Design the housing that keeps a varistor on its circuit board and guides the slider of its thermal cut-out. Zero is the varistor's middle on the board's face; z is off the board.

The varistor is up to 37 mm square and 6.8 thick. Its 10 × 5 solder pad is at y 10.5, with its top at z 7.8. A tab 8 wide at y -11 and a wire at y 11 leave its left edge.

The slider runs on a floor at z 8.5. It is 37.4 wide, 7 high and 25.7 long, and its front goes from y 7 to a stop at y 19. Two springs at x ±15.2, z 12 push it with 5.1 N together and react at y -19.

An 8 × 0.5 contact strip comes in across the wall at y -20, with its underside at z 10.3, and is soldered to the pad. A flat lid closes the top. M3 screws at x ±23, y 0 run through everything. The solder melts at 138 °C, and a small arc may follow. 3,000 a year.

Heat and arc rule out ordinary plastics. PBT with 30% glass, flame-retardant, stays stiff above 138 °C and moulds to the shape needed.

The part is two trays back to back. Below the deck, a pocket 38 mm square and 7 deep takes the largest varistor. Above it, a track 38 wide and 7.3 high gives the slider 0.3 mm at each side and on top, and the track's end walls are the slider's stop and the springs' seat. The deck is 1.5 thick, with a 12 × 7 window leaving 1 mm round the solder pad.

Everything opens straight up or down, so the mould needs no side cores: the gaps for the varistor's terminals open downwards, and the strip's 8.6 mm seat opens upwards. With 1° of draft, the walls go from 1.5 mm round the pocket to 1.1 mm at the upper rim. The screws run in 7 mm bosses outside the pocket.

CAD program (build123d, mm):

```python
"""Holder. A pocket for the varistor under the deck, and the slider's track above it."""

from build123d import *

TAB_W = 8
PAD, PAD_Y, PAD_TOP, PREFORM_T = (10, 5), 10.5, 7.8, 0.2
TAB_Y = 11
ROOM, POCKET, WALL, DRAFT = 38, 7, 1.5, 1
BARREL = 7
SLIDER_PLAY = 0.3
DECK = POCKET + WALL
HOLDER_H = DECK + BARREL + SLIDER_PLAY
BOSS_X = 23
BOSS_D = 7
BOSS_HOLE = 3.7
STRIP_W = 8
STRIP_RISE = 2.3
STRIP_FOOT = PAD_TOP + PREFORM_T
UNDER = (Align.CENTER, Align.CENTER, Align.MAX)


def terminal_gaps():
    """Openings in the holder's skirt for the varistor's tab and sense lead."""
    with BuildPart() as gaps:
        with BuildSketch(), Locations((-(ROOM + WALL) / 2, 0)), GridLocations(0, 2 * TAB_Y, 1, 2):
            Rectangle(4 * WALL, TAB_W + 2)
        extrude(amount=POCKET, taper=3 * DRAFT)
    return gaps.part


with BuildPart() as holder:
    with BuildSketch():
        RectangleRounded(ROOM + 2 * WALL, ROOM + 2 * WALL, 2)
    extrude(amount=HOLDER_H, taper=DRAFT)
    with BuildSketch():
        SlotCenterToCenter(2 * BOSS_X, BOSS_D)
    extrude(amount=HOLDER_H, taper=DRAFT)
    with BuildSketch():
        RectangleRounded(ROOM, ROOM, 1)
    extrude(amount=POCKET, taper=DRAFT, mode=Mode.SUBTRACT)
    fillet(holder.edges(Select.LAST).group_by(Axis.Z)[-1], WALL / 4)
    with BuildSketch(Plane.XY.offset(DECK)):
        Rectangle(ROOM, ROOM)
    extrude(amount=HOLDER_H - DECK, taper=-DRAFT, mode=Mode.SUBTRACT)
    fillet(holder.edges(Select.LAST).group_by(Axis.Z)[0].filter_by(lambda e: abs(e.center().X) > 1), WALL / 4)
    add(terminal_gaps(), mode=Mode.SUBTRACT)
    with Locations((0, PAD_Y, DECK)):  # window for the varistor's solder pad
        Box(PAD[0] + 2, PAD[1] + 2, WALL, align=UNDER, mode=Mode.SUBTRACT)
    with BuildSketch(Plane(origin=(0, -(ROOM + WALL) / 2, STRIP_FOOT + STRIP_RISE))):  # seat of the strip
        Rectangle(STRIP_W + 2 * SLIDER_PLAY, 2 * WALL)
    extrude(amount=HOLDER_H - DECK, taper=-DRAFT, mode=Mode.SUBTRACT)
    with BuildSketch(Plane.XY.offset(HOLDER_H)), GridLocations(2 * BOSS_X, 0, 2, 1):
        Circle(BOSS_HOLE / 2)
    extrude(amount=-HOLDER_H, taper=DRAFT / 2, mode=Mode.SUBTRACT)

result = holder.part
```
